Design the closure behind the lead plate of a braking resistor. It keeps sand in an earthed aluminium tube, insulates two leads and anchors them.

Datum: centre of the plate's back face, seen from outside; x right, y up, depth inward, in mm.
- Tube: 45 x 96 inside. On each side wall a seat, 50 high, stands 1.2 proud at the plate and tapers out by depth 1.2.
- Bush flanges: 12 across, 2.5 deep, at (0, ±24), round 4 mm leads.
- Steel tags, 0.61 thick, joined to the leads: the lower leg runs from (-1.5, -24.8) to (-13.7, -3.6) at depth 8 to 15, then a tongue goes inward. The upper is turned 180°.
- Hot ceramic cores: from depth 25.6.

Each lead pulls outward with 40 N, both at once. Expect 780 V, 2500 V AC on test, 385 °C at the tags, and splashes to IP54. Sand, tags and leads are in place first; plate and bushes follow. Our ovens reach 200 °C. Yearly need: 20,000.

A preformed plug, slotted to pass the tags' 24 mm legs, couldn't hold them. So the seal is refractory cement, laid wet on the sand through the open mouth. Plate and bushes are pushed into it before it sets. It bakes at 150 °C, within our ovens, and bears the 385 °C that rules out an ordinary potting resin.

It is 18 mm deep: 8 mm in front of each tag's leg, the leg's own 7 mm, and 3 mm behind. The cores stay 7.6 mm clear. A 40 N pull presses the leg's edge on the cement with 40/(24 × 0.61) = 2.7 MPa on average. The cement passes the pull to the seats, which it has set round, and to the plate.

The same 8 mm insulates the tags from the plate; the side walls are slightly farther off the legs.

Silicone resin, run into the end gaps after the bake, sheds splashes. It must be a mineral-filled grade rated for 400 °C: the tube sheds 2000 W from about 0.13 m² and runs near that, while plain silicone resin bears about 250 °C. The hot tube still grows away from the cement, so IP54 must be tested.

CAD program (FreeCAD, mm):

```python
"""Lead seal, drawn about the middle of the tube: x right, y up, z outward. The plate's back face, the brief's datum, is at z = SEAL_X."""

from math import radians, sin

import FreeCAD as App
import Part
from FreeCAD import Vector

WIDTH = 50
HEIGHT = 107
WALL, EDGE_R = 2.5, 0.5
GROOVE_DEPTH = 6
STAKE_OUT, STAKE_LONG, STAKE_W = 1.2, 1.2, 50  # the seat on each side wall, behind the plate
ROOM_W, ROOM_H = WIDTH - 2 * WALL, HEIGHT - GROOVE_DEPTH - 2 * WALL
PLATE_X = 185
BUSH_SPACING = 48
PLATE_T = 1.21
FLANGE_D = 12
FLANGE_T = 2.5
LEAD_SEAL_T = 18
BLIND_SEAL_T = 8
SEAL_X = PLATE_X - PLATE_T
SAND_FROM, SAND_TO = BLIND_SEAL_T - SEAL_X, SEAL_X - LEAD_SEAL_T
CORE_L = 334
CORE_SPACING = 51
CORE_X = SAND_FROM + CORE_L / 2  # the cores stand on the seal at the tube's other end
STRIP_T = 0.61
STRIP_R = 0.5
BAND_W = 8
TURNS = 207
WIRE_PITCH = 1.45
COIL_L = TURNS * WIRE_PITCH
TAIL_R = 2.5
BAND_X = COIL_L / 2 + TAIL_R + BAND_W / 2  # from the core's middle
EAR_GAP = 0.04
EAR_SWING = 30
EAR_FACE = EAR_GAP / 2 + STRIP_T
SPACER_T = 1.5
TONGUE_W, TONGUE_L = 7, BAND_W + SPACER_T  # the tag's tongue: its width, and its length up to the shoulder
TAG_FROM, TAG_REACH, TAG_LEG, SHOULDER = 17.5, 32, 7, 4  # from the bush's axis to the tongue; length; the leg with the barrel
TAG_TO, TAG_X = TAG_FROM + TONGUE_W, CORE_X + BAND_X - BAND_W / 2
TAG_OFF = (CORE_SPACING - BUSH_SPACING) / 2 * sin(radians(EAR_SWING)) + EAR_FACE + STRIP_T / 2
BARREL_R, BARREL_CURL = 1.15, 300
BARREL_OFF = BARREL_R + STRIP_T / 2
LEAD_D = 4
Z = Vector(0, 0, 1)
BUSH_AXES = [App.Placement(Vector(), App.Rotation(Z, turn))
             * App.Placement(Vector(0, -BUSH_SPACING / 2, 0), App.Rotation(Z, EAR_SWING))
             for turn in (180, 0)]  # upper, lower; y points along the tag's leg
TAGS = [axis * App.Placement(Vector(-TAG_OFF, 0, TAG_X), App.Rotation()) for axis in BUSH_AXES]
BUSHES = [axis * App.Placement(Vector(0, 0, SEAL_X), App.Rotation()) for axis in BUSH_AXES]


def prism(points, direction):
    return Part.Face(Part.makePolygon(points + points[:1])).extrude(direction)


def make_lead_tag():  # a flag terminal; the barrel is drawn before crimping
    leg = TAG_REACH - TAG_LEG
    outline = [
        (TAG_FROM, 0), (TAG_TO, 0),
        (TAG_TO, TONGUE_L), (TAG_TO + SHOULDER, TONGUE_L),
        (TAG_TO + SHOULDER, TONGUE_L + SHOULDER), (TAG_TO, TONGUE_L + SHOULDER),
        (TAG_TO, TAG_REACH), (0, TAG_REACH), (0, leg), (TAG_FROM, leg),
    ]
    flat = prism([Vector(-STRIP_T / 2, y, z) for y, z in outline], Vector(STRIP_T, 0, 0))
    corners = [e for e in flat.Edges
               if abs(e.CenterOfMass.x) < 1e-6 and min(e.CenterOfMass.y, e.CenterOfMass.z) > STRIP_R]
    flat = flat.makeFillet(STRIP_R, corners)

    section = Part.Face(Part.makePolygon([
        Vector(-STRIP_T / 2, 0, leg), Vector(STRIP_T / 2, 0, leg),
        Vector(STRIP_T / 2, 0, TAG_REACH), Vector(-STRIP_T / 2, 0, TAG_REACH),
        Vector(-STRIP_T / 2, 0, leg),
    ]))
    barrel = section.revolve(Vector(BARREL_OFF, 0, 0), Z, BARREL_CURL)
    return flat.fuse(barrel).removeSplitter()


def layer(start, end):
    """The shell's room between two levels."""
    room = Part.makeBox(ROOM_W, ROOM_H, end - start, Vector(-ROOM_W / 2, -ROOM_H / 2, start))
    upright = [e for e in room.Edges if abs(e.CenterOfMass.z - (start + end) / 2) < 1e-6]
    room = room.makeFillet(EDGE_R, upright)
    for side in (-1, 1):
        lip = prism([
            Vector(side * ROOM_W / 2, -STAKE_W / 2, SEAL_X),
            Vector(side * ROOM_W / 2, -STAKE_W / 2, SEAL_X - STAKE_LONG),
            Vector(side * (ROOM_W / 2 - STAKE_OUT), -STAKE_W / 2, SEAL_X),
        ], Vector(0, STAKE_W, 0))
        room = room.cut(lip)
    return room


seal = layer(SAND_TO, SEAL_X)
for bush in BUSHES:
    flange = Part.makeCylinder(FLANGE_D / 2, FLANGE_T, Vector(0, 0, -FLANGE_T))
    seal = seal.cut(flange.transformed(bush.toMatrix()))
lead_tag = make_lead_tag()
for tag in TAGS:
    seal = seal.cut(lead_tag.transformed(tag.toMatrix()))
    for radius, z in ((BARREL_OFF, TAG_REACH - TAG_LEG), (LEAD_D / 2, TAG_REACH)):
        bore = Part.makeCylinder(radius, LEAD_SEAL_T, Vector(BARREL_OFF, 0, z))
        seal = seal.cut(bore.transformed(tag.toMatrix()))

result = seal.removeSplitter()
Part.show(result)
```
